In a hand-worked soap pump this piece carries the seal and joins the button to the bore; 180,000 are made a year. From the bore's mouth, the bore is 14.0 to 14.3 mm wide down to a shoulder 17 mm deep, and a blind guide hole of 6.2 mm goes on to 30.5 mm, crossed by the soap duct. A collar on the mouth has an 11.2 mm guide reaching 12 mm outward, and its inner face is the rest stop. The button's floor sits 21.5 mm outside the mouth at rest and moves in by 9 mm; its peg, 8.1 mm at the root and 19 mm long, has two opposite barbs 3.9 mm wide and 7.8 mm across, which catch 16.3 mm down on a 6.6 mm neck. The double-lipped seal is 4.6 mm long and stretches onto 9.2 mm, and the thumb may push with 100 N against the shoulder.

Two guides far apart keep an off-centre press from binding, so the piston runs in both: an 11 mm stem in the collar and a 6 mm tail, 13 mm long, in the blind hole. The head between them touches neither side of the bore. Acetal slides well when wet and moulds accurately; the mould splits along the axis, and tumbling removes flash.

The head is 8 mm long. At rest its outer face meets the collar, and 9 mm further in its inner land meets the shoulder. That land is only 12.5 mm across, which lets the soap's pressure past to the seal's lips. The groove is 4.9 mm long, giving the seal 0.3 mm of play.

Stem, head and tail are cored to even out the walls. The core takes the button's peg, and two windows catch its barbs. The section under the seal is the smallest that carries the push: 100 / 38 = 2.6 MPa.

The part in FreeCAD (millimetres):

```python
"""Piston. Guide tail, head with the seal's groove, and stem. Only tail and stem bear. z = 0 is the head's inner face, at rest 8 mm inside the bore's mouth, and z runs outward to the button"""

import FreeCAD as App
import Part
from FreeCAD import Vector

PLAY = 0.2
SEAM = 27
BUTTON_RIM = 72
PEG_D = 8
PEG_L = 19
PEG_STEP, PEG_CATCH, PEG_BARB = 14.5, 16.3, 0.6  # the neck behind its barbs, from the button's floor, and their height
PEG_NECK_R, BARB_W = PEG_D / 2 - 0.1 - PEG_BARB, 4.4
BORE = 14
MOUTH = 23.5
HEAD_L = 8
TAIL_D = 6
TAIL_L = 13
STEM_D, STEM_L = 11, BUTTON_RIM - SEAM - MOUTH
GROOVE_D, GROOVE_L, LAND = 9.2, 4.9, 1.6


def piston_hollow():
    """Half section of the core in stem, head and tail, with the step behind which the button's barbs catch."""
    socket, core, end = PEG_D / 2 + 0.1, TAIL_D / 2 - 1.4, HEAD_L + STEM_L
    return [(socket, end), (socket - 0.15, end - PEG_STEP), (PEG_NECK_R + 0.05, end - PEG_STEP - 0.6), (PEG_NECK_R - 0.05, HEAD_L),
            (TAIL_D / 2, HEAD_L - 1), (TAIL_D / 2 - 0.1, LAND), (core, 0), (core - PLAY, 1.5 - TAIL_L), (0, 1.5 - TAIL_L)]


tail, head, stem, stem_end = TAIL_D / 2, BORE / 2 - 0.25, STEM_D / 2, HEAD_L + STEM_L
land = head - 0.5  # meets the bore's end, and lets the pressure past to the seal's lips
profile = [(0, -TAIL_L), (tail - 0.4, -TAIL_L + 0.1), (tail, -TAIL_L + 0.5), (tail, 0), (land, 0.1), (land, LAND - 0.1),
           (GROOVE_D / 2, LAND), (GROOVE_D / 2, LAND + GROOVE_L), (head, LAND + GROOVE_L + 0.1), (head, HEAD_L - 0.1),
           (stem, HEAD_L), (stem, stem_end), *piston_hollow()]
section = Part.Face(Part.makePolygon([Vector(r, 0, z) for r, z in profile + profile[:1]]))
piston = section.revolve(Vector(0, 0, 0), Vector(0, 0, 1), 360)
# windows for the button's barbs
window_h = PEG_L - PEG_CATCH
windows = Part.makeBox(2 * STEM_D, BARB_W, window_h,
                       Vector(-STEM_D, -BARB_W / 2, stem_end - PEG_CATCH + 0.1 - window_h))

result = piston.cut(windows)
Part.show(result)
```
